Each flank of a robot arm's cast base has a shallow milled pocket with two M5 threads, to which a customer can screw a bracket of his own. Until he does, a strip has to close the pocket and take the knocks of trolleys and toolboxes before the paint does. The pocket is a slot with round ends of 12 mm radius, whose centres are 80 mm apart; the threads are at those centres. Its floor is 92 mm from the base's middle plane and its lip is at 95 mm. Nothing may stand out past 100 mm. Indoors, some oil. There are two on each arm, so 1,200 a year.

A knock has to land on bare metal that shows no damage, so I choose stainless 304 without paint. The floor is 3 mm below the lip; a 5 mm strip stands 2 mm proud of it and ends at 97 mm, inside the limit.

The outline follows the pocket with 0.5 mm of play: ends of 11.5 mm radius, 103 by 23 mm overall. That is a plain laser cut. Screw heads on top would take the knocks themselves, so both holes are countersunk for M5. The countersink is 11.2 mm across and 2.85 deep, which leaves over 2 mm of straight hole under it and nearly 6 mm of metal on each side. The strip is the same both ways round and fits either flank.

The part in build123d (millimetres):

```python
"""Base strip, lying on its back: z = 0 is the pocket's floor, 92 mm from the base's middle plane, and the countersinks open upward.

x = 0 lies between the holes, 30 mm from one and 50 mm from the other.
"""

import math
from collections import namedtuple
from build123d import *

UP = (0, 0, 1)
FAR = (0, 1, 0)
NEAR = (0, -1, 0)
REAR = (1, 0, 0)
SIDES = (-1, 1)
Bolts = namedtuple("Bolts", "places d length grip")  # places lie on the tapped face, z toward the heads


def seat(at, way, x=None):
    return Plane(origin=at, z_dir=way, x_dir=x or (FAR if abs(way[0]) > 0.9 else REAR))


def side_seat(x, y, z):
    return seat((x, y, z), FAR if y > 0 else NEAR)


def polar(radius, angle, centre=(0, 0)):
    return centre[0] + radius * math.cos(math.radians(angle)), centre[1] + radius * math.sin(math.radians(angle))


def grid(xs, ys):
    return [(x, y) for x in xs for y in ys]


def beside(y, spots):
    return [side_seat(x, y, z).location for x, z in spots]


CLEARANCE = {3: 3.4, 4: 4.5, 5: 5.5, 6: 6.6, 8: 9, 10: 11}
STRIP_X, STRIP_Z, STRIP_R, STRIP_T, STRIP_SEAT = (-30, 50), 150, 11.5, 5, 92
STRIP = [(x, 0, STRIP_R) for x in STRIP_X]
STRIP_BOLTS = Bolts([p for s in SIDES for p in beside(s * STRIP_SEAT, grid(STRIP_X, [STRIP_Z]))], 5, 12, STRIP_T)


def outline(circles, grow=0):
    if len(circles) == 1:
        return Wire.make_circle(circles[0][2] + grow).moved(Pos(*circles[0][:2]))
    circles = [(x, y, r + grow) for x, y, r in circles]
    pairs = list(zip(circles, circles[1:] + circles[:1]))
    normals = [math.degrees(math.atan2(b[1] - a[1], b[0] - a[0]) - math.acos((a[2] - b[2]) / math.dist(a[:2], b[:2]))) for a, b in pairs]
    edges = []
    for k, (a, b) in enumerate(pairs):
        start, end = normals[k - 1], normals[k]
        sweep = (end - start) % 360 if a[2] > 0 else -((start - end) % 360)
        edges.append(Edge.make_three_point_arc(*(polar(a[2], start + sweep * f, a) for f in (0, 0.5, 1))))
        edges.append(Edge.make_line(polar(a[2], end, a), polar(b[2], end, b)))
    return Wire(edges)


def sketch(circles, plane=Plane.XY, grow=0):
    return plane * Face(outline(circles, grow))


def countersink(points, d, thickness):
    with Locations(*((x, y, thickness) for x, y in points)):
        CounterSinkHole(CLEARANCE[d] / 2, 1.12 * d, counter_sink_angle=90)


with BuildPart() as strip:
    extrude(sketch(STRIP), STRIP_T, dir=UP)
    countersink(grid(STRIP_X, [0]), STRIP_BOLTS.d, STRIP_T)

result = strip.part
```
